- Housing of a pneumatic two-jaw gripper: cylinder and jaw guide. Datum: centre of base; x along jaw travel, z up.
- Piston: 40 mm bore on z, underside of its 5.6 mm rim travelling from z 6.6 to 19.6. The floor of its Ø22 cup needs a stop at z 21.5.
- Rod Ø13.95, carrying a 34x10.5 wedge head that moves between z 31.3 and 50.6. Its seal is an O-ring 14x1.8.
- Jaws, hardened steel: flanges 26x11.94 from z 32, necks 13.94; ends at x ±50 closed, then 10 outward.
- End cover 56.3x50x5.2 within the base, M4 on 32x42. Top cover: M3 on 21x23.
- Upright Ø8 sensors at x ±45.5, reaching z 31.6; their brackets sit at x ±40.5, on M3 at y 7.5, z 14 and 20.
- Customer's bolts: M6 on 66x38 below, M5 from above, two across, 66 apart at z 24.5. Customer's pins: two Ø5 below, 66 apart, or two Ø6 in the back, 50 apart at z 12.5. Two G1/8 ports in front; two Ø3 balls, pressed in, plug the air drillings.
- Loads: 7 bar; 27 N m tilting each jaw.
- 1,000 a year.

One block holds the bore, rod guide and jaw slot, so no joint lies between them. It is 7075-T6, milled from bar and fine bored, then hard anodised because steel jaws slide directly in it; the bore is honed afterwards.

The block is 100 x 50 x 51, which leaves 4 mm beside the cylinder at its widest: 0.7 x 21 / 4 = 3.7 MPa of hoop stress. Lips 7 mm thick hold the jaws down. Below z 26 the ends step back to 81 mm to shelter the sensors, which look up through 10 mm notches.

A 21 mm boss hangs from the cylinder's roof to z 21.5. It is the piston's stop, and it stretches the rod guide to 9.5 mm with a seal groove in the middle. A Ø42 relief above the bore gives the hone its run-out and lets the closing air in.

Thin spots remain: 1.05 mm between the jaw guide and the M5 bolts' counterbores, 1.07 mm between the upper bracket screws' drilled holes and the holes for the bolts across, and 1.14 mm between each port's thread and the neighbouring screw threads.

The model, in FreeCAD:

```python
"""Body."""

import FreeCAD as App
import Part
from FreeCAD import Vector
from math import radians, tan

PORT_THREAD = 9.728
TAP_DRILL = {2.5: 2.05, 3: 2.5, 4: 3.3, 5: 4.2, 6: 5, PORT_THREAD: 8.8}
DRILL_ANGLE = 140
EDGE = 0.3  # broken edges and lead-ins
BODY_L, BODY_W, BODY_H = 100, 50, 51
BASE_L = 81
OVERHANG_Z = 26
FRONT_L, END_W = 80, 37  # the flat front and the flat ends, with slanted corners between them
BEVEL = 8
RECESS_L, RECESS_DEPTH = 56.5, 5.4
SENSOR_NOTCH_W = 10
GUIDE_Z, GUIDE_H, GUIDE_W = 32, 12, 26.4
NECK_W = 14
LIP_EDGE = 0.5  # chamfer under each lip, clear of the root of the jaw's neck
BORE = 40  # H7, fine bored in line with the rod's guide; both are honed smooth after anodising, to Ra 0.4
ROD_D = 14
ROOF_Z = 26.5
BORE_LEAD, LEAD_ANGLE = 0.7, 30  # lead-in for the seals
RELIEF_D, RELIEF_H = 42, 2.3  # run-out for boring tool and hone; it also admits the closing air
POCKET_L, POCKET_W, POCKET_R, POCKET_Z = 40, 12, 4.5, 31  # room for the lowered wedge
BOSS_D, BOSS_Z = 21, 21.5  # hangs from the roof, lengthens the rod's guide and is the piston's upper stop
ROD_WAY_D = 16  # the rod's way in between the lips
ROD_GROOVE_D, ROD_GROOVE_W = 17.1, 2.2
ROD_SEAL_Z = (BOSS_Z + POCKET_Z) / 2
MOUNT_X, MOUNT_Y = 66, 38
MOUNT_D, MOUNT_THREAD, MOUNT_TAP = 5.2, 6, 17
MOUNT_CBORE_D, MOUNT_CBORE_DEPTH = 9.5, 20  # for ISO 4762 M5
CROSS_Z = 24.5
CROSS_TAP = 14  # from the back
BASE_DOWEL_D, BASE_DOWEL_DEPTH = 5, 6  # H7 for ISO 2338 pins
BACK_DOWEL_D, BACK_DOWEL_DEPTH, BACK_DOWEL_X = 6, 9, 50  # H7 for ISO 2338 pins
REAM_STOCK, REAM_ROOM = 0.2, 0.7
PORT_X, PORT_Z = 48, 12.5
PORT_TAP, PORT_DEPTH = 8, 12.5
PORT_MOUTH_D = 10.4
PLUG_X, PLUG_Z = 21, 25
PLUG_HOLE_D = 2.95
PLUG_SEAT_DEPTH, AIRWAY_D = 2.35, 2.5  # the ball is pressed home onto this step
PLUG_RECESS_D, PLUG_RECESS_DEPTH = 4.5, 0.6
AIRWAY_L = 22  # the cross drilling behind the ball, which ends in the relief
RISER_Y, RISER_TOP = -15, PLUG_Z - 0.2  # from the closing port up to the cross drilling
FEED_Z, FEED_ANGLE, FEED_L = 5.9, 45, 10  # slants from the cylinder's mouth up to the opening port
COVER_SCREW = 4
COVER_SCREW_X = 32
COVER_SCREW_Y = 42
COVER_TAP, COVER_DRILL = 8.6, 10
DUST_L = 30
DUST_W = 32
DUST_R = 4.5
DUST_SCREW = 3
LABEL_SEAT_L, LABEL_SEAT_H, LABEL_SEAT_DEPTH, LABEL_Z = 30, 12.5, 0.5, 35
BRACKET_Z = 17
BRACKET_SCREW = 3
BRACKET_SCREW_Y, BRACKET_SCREW_PITCH = 7.5, 6
BRACKET_TAP, BRACKET_DRILL = 5, 5.8


def pair(pitch):
    return [-pitch / 2, pitch / 2]


def grid(x_pitch, y_pitch):
    return [(x, y) for x in pair(x_pitch) for y in pair(y_pitch)]


MOUNT_HOLES = grid(MOUNT_X, MOUNT_Y)
COVER_HOLES = grid(COVER_SCREW_X, COVER_SCREW_Y)
DUST_HOLES = grid(DUST_L - 2 * DUST_R, DUST_W - 2 * DUST_R)
BRACKET_SCREW_ZS = [BRACKET_Z + z for z in pair(BRACKET_SCREW_PITCH)]


def both_sides(half):
    """The outline that has these corners on one side of the X axis."""
    return half + [(x, -y) for x, y in reversed(half)]


def all_round(quarter):
    """The outline, counter-clockwise, that has these corners in its first quadrant."""
    return both_sides(quarter + [(-x, y) for x, y in reversed(quarter)])


BODY_PLAN = all_round([(BODY_L / 2, END_W / 2), (FRONT_L / 2, BODY_W / 2)])
FEED_WAY = Vector(PORT_X / 2, PORT_DEPTH - BODY_W / 2, 0).normalize()  # from the cylinder's axis to the opening port's end
FEED_START = FEED_WAY * (BORE / 2) + Vector(0, 0, FEED_Z)
FEED_DIRECTION = (FEED_WAY + Vector(0, 0, tan(radians(FEED_ANGLE)))).normalize()


def polygon_face(points):
    return Part.Face(Part.makePolygon(points + [points[0]]))


def block(length, width, height, x=0, z=0):
    """A box that stands on height z, centred on (x, 0)."""
    return Part.makeBox(length, width, height, Vector(x - length / 2, -width / 2, z))


def diamond_bar(y, z, size):
    """A square bar on edge along X, with its corners at this distance from (y, z)."""
    corners = [(y + size, z), (y, z + size), (y - size, z), (y, z - size)]
    return polygon_face([Vector(-BODY_L, v, w) for v, w in corners]).extrude(Vector(2 * BODY_L, 0, 0))


def facing(at, outward):
    """A place on a face, with its z out of the metal."""
    return App.Placement(Vector(*at), App.Rotation(Vector(0, 0, 1), Vector(*outward)))


def placed(shape, places):
    return [shape.transformed(place.toMatrix()) for place in places]


def stepped_hole(*steps, mouth=0, point=True):
    """What a hole takes away below z = 0: (diameter, depth) for each step, a countersunk mouth and the drill's point."""
    first = steps[0][0]
    z = -(mouth - first) / 2 if mouth else 0
    outline = [(0, 0), (mouth / 2, 0)] if mouth else [(0, 0)]
    for d, depth in steps:
        outline += [(d / 2, z), (d / 2, -depth)]
        z = -depth
    outline.append((0, z - d / 2 / tan(radians(DRILL_ANGLE / 2)) if point else z))
    profile = polygon_face([Vector(0, r, h) for r, h in outline])
    return profile.revolve(Vector(0, 0, 0), Vector(0, 0, 1), 360)


def tapped_hole(thread, tap_depth, drill_depth, mouth=0):
    return stepped_hole((thread, tap_depth), (TAP_DRILL[thread], drill_depth), mouth=mouth)


def dowel_hole(d, depth):
    return stepped_hole((d, depth), (d - REAM_STOCK, depth + REAM_ROOM), mouth=d + 2 * EDGE)


front, back, below, above = (0, -1, 0), (0, 1, 0), (0, 0, -1), (0, 0, 1)

# Block with slanted corners, two overhangs, two bevels and the end cover's recess
body = polygon_face([Vector(x, y, 0) for x, y in BODY_PLAN]).extrude(Vector(0, 0, BODY_H))
body = body.cut([block(BODY_L - BASE_L, BODY_W, OVERHANG_Z, x=x) for x in pair(BODY_L)])
body = body.cut([diamond_bar(y, BODY_H, BEVEL) for y in pair(BODY_W)])
body = body.cut(block(RECESS_L, BODY_W, RECESS_DEPTH))

# T-slot, and a notch for the sensor in each overhang
body = body.cut(block(BODY_L, GUIDE_W, GUIDE_H, z=GUIDE_Z))
body = body.cut(block(BODY_L, NECK_W, BODY_H - GUIDE_Z, z=GUIDE_Z))
body = body.cut([diamond_bar(y, GUIDE_Z + GUIDE_H, LIP_EDGE) for y in pair(NECK_W)])
body = body.cut([block(BODY_L - BASE_L, SENSOR_NOTCH_W, GUIDE_Z - OVERHANG_Z, x=x, z=OVERHANG_Z) for x in pair(BODY_L)])

# Wedge pocket
pocket = block(POCKET_L, POCKET_W, BODY_H - POCKET_Z, z=POCKET_Z)
upright_edges = [e for e in pocket.Edges if e.BoundBox.ZLength > 1]
pocket = pocket.makeFillet(POCKET_R, upright_edges)
body = body.cut(pocket)
body = body.cut(Part.makeCylinder(ROD_WAY_D / 2, BODY_H - POCKET_Z, Vector(0, 0, POCKET_Z)))
body = body.removeSplitter()

# Cylinder, relief, boss, the rod's guide and its seal groove
groove_low, groove_high = [ROD_SEAL_Z + z for z in pair(ROD_GROOVE_W)]
cylinder_outline = [
    (0, RECESS_DEPTH), (BORE / 2 + BORE_LEAD * tan(radians(LEAD_ANGLE)), RECESS_DEPTH),
    (BORE / 2, RECESS_DEPTH + BORE_LEAD), (BORE / 2, ROOF_Z - RELIEF_H),
    (RELIEF_D / 2, ROOF_Z - RELIEF_H), (RELIEF_D / 2, ROOF_Z),
    (BOSS_D / 2, ROOF_Z), (BOSS_D / 2, BOSS_Z), (ROD_D / 2, BOSS_Z),
    (ROD_D / 2, groove_low), (ROD_GROOVE_D / 2, groove_low),
    (ROD_GROOVE_D / 2, groove_high), (ROD_D / 2, groove_high),
    (ROD_D / 2, POCKET_Z - EDGE), (ROD_D / 2 + EDGE, POCKET_Z), (0, POCKET_Z)]
cylinder_profile = polygon_face([Vector(r, 0, z) for r, z in cylinder_outline])
body = body.cut(cylinder_profile.revolve(Vector(0, 0, 0), Vector(0, 0, 1), 360))

# Upright mounting holes
body = body.cut(placed(
    stepped_hole((MOUNT_CBORE_D, MOUNT_CBORE_DEPTH), (MOUNT_D, BODY_H + 1), point=False),
    [facing((x, y, BODY_H), above) for x, y in MOUNT_HOLES]))
body = body.cut(placed(
    stepped_hole((MOUNT_THREAD, MOUNT_TAP), mouth=MOUNT_THREAD + 2 * EDGE, point=False),
    [facing((x, y, 0), below) for x, y in MOUNT_HOLES]))

# Cross mounting holes
body = body.cut(placed(
    stepped_hole((MOUNT_CBORE_D, MOUNT_CBORE_DEPTH), (MOUNT_D, BODY_W), mouth=MOUNT_CBORE_D + EDGE),
    [facing((x, -BODY_W / 2, CROSS_Z), front) for x in pair(MOUNT_X)]))
body = body.cut(placed(
    stepped_hole((MOUNT_THREAD, CROSS_TAP), mouth=MOUNT_THREAD + 2 * EDGE, point=False),
    [facing((x, BODY_W / 2, CROSS_Z), back) for x in pair(MOUNT_X)]))

# Dowel holes in the base and the back
body = body.cut(placed(
    dowel_hole(BASE_DOWEL_D, BASE_DOWEL_DEPTH),
    [facing((x, 0, 0), below) for x in pair(MOUNT_X)]))
body = body.cut(placed(
    dowel_hole(BACK_DOWEL_D, BACK_DOWEL_DEPTH),
    [facing((x, BODY_W / 2, PORT_Z), back) for x in pair(BACK_DOWEL_X)]))

# G1/8 ports: the left one closes, the right one opens
body = body.cut(placed(
    tapped_hole(PORT_THREAD, PORT_TAP, PORT_DEPTH, PORT_MOUTH_D),
    [facing((x, -BODY_W / 2, PORT_Z), front) for x in pair(PORT_X)]))
body = body.cut(placed(
    stepped_hole((PLUG_RECESS_D, PLUG_RECESS_DEPTH), (PLUG_HOLE_D, PLUG_SEAT_DEPTH), (AIRWAY_D, AIRWAY_L)),
    [facing((-PLUG_X, -BODY_W / 2, PLUG_Z), front)]))

# Riser through the closing port, with a seat for a second ball, and the opening port's feed
body = body.cut(placed(
    stepped_hole((PLUG_HOLE_D, PLUG_SEAT_DEPTH + EDGE), (AIRWAY_D, RISER_TOP - RECESS_DEPTH),
                 mouth=PLUG_HOLE_D + 2 * EDGE),
    [facing((-PLUG_X, RISER_Y, RECESS_DEPTH), below)]))
body = body.cut(Part.makeCylinder(
    AIRWAY_D / 2, AIRWAY_D + FEED_L, FEED_START - FEED_DIRECTION * AIRWAY_D, FEED_DIRECTION))

# Seat for the label
label_r = LABEL_SEAT_H / 2
label_x = LABEL_SEAT_L / 2 - label_r
label_y = -BODY_W / 2
low_left = Vector(-label_x, label_y, LABEL_Z - label_r)
low_right = Vector(label_x, label_y, LABEL_Z - label_r)
high_right = Vector(label_x, label_y, LABEL_Z + label_r)
high_left = Vector(-label_x, label_y, LABEL_Z + label_r)
label_outline = Part.Wire([
    Part.LineSegment(low_left, low_right).toShape(),
    Part.Arc(low_right, Vector(LABEL_SEAT_L / 2, label_y, LABEL_Z), high_right).toShape(),
    Part.LineSegment(high_right, high_left).toShape(),
    Part.Arc(high_left, Vector(-LABEL_SEAT_L / 2, label_y, LABEL_Z), low_left).toShape()])
body = body.cut(Part.Face(label_outline).extrude(Vector(0, LABEL_SEAT_DEPTH, 0)))

# Threads for the end cover, the dust cover and the brackets
body = body.cut(placed(
    tapped_hole(COVER_SCREW, COVER_TAP, COVER_DRILL, COVER_SCREW + EDGE),
    [facing((x, y, RECESS_DEPTH), below) for x, y in COVER_HOLES]))
body = body.cut(placed(
    stepped_hole((DUST_SCREW, BODY_H - GUIDE_Z - GUIDE_H), mouth=DUST_SCREW + 2 * EDGE, point=False),
    [facing((x, y, BODY_H), above) for x, y in DUST_HOLES]))
body = body.cut(placed(
    tapped_hole(BRACKET_SCREW, BRACKET_TAP, BRACKET_DRILL, BRACKET_SCREW + EDGE),
    [facing((x, BRACKET_SCREW_Y, z), (x, 0, 0)) for x in pair(BASE_L) for z in BRACKET_SCREW_ZS]))

result = body
Part.show(result)
```
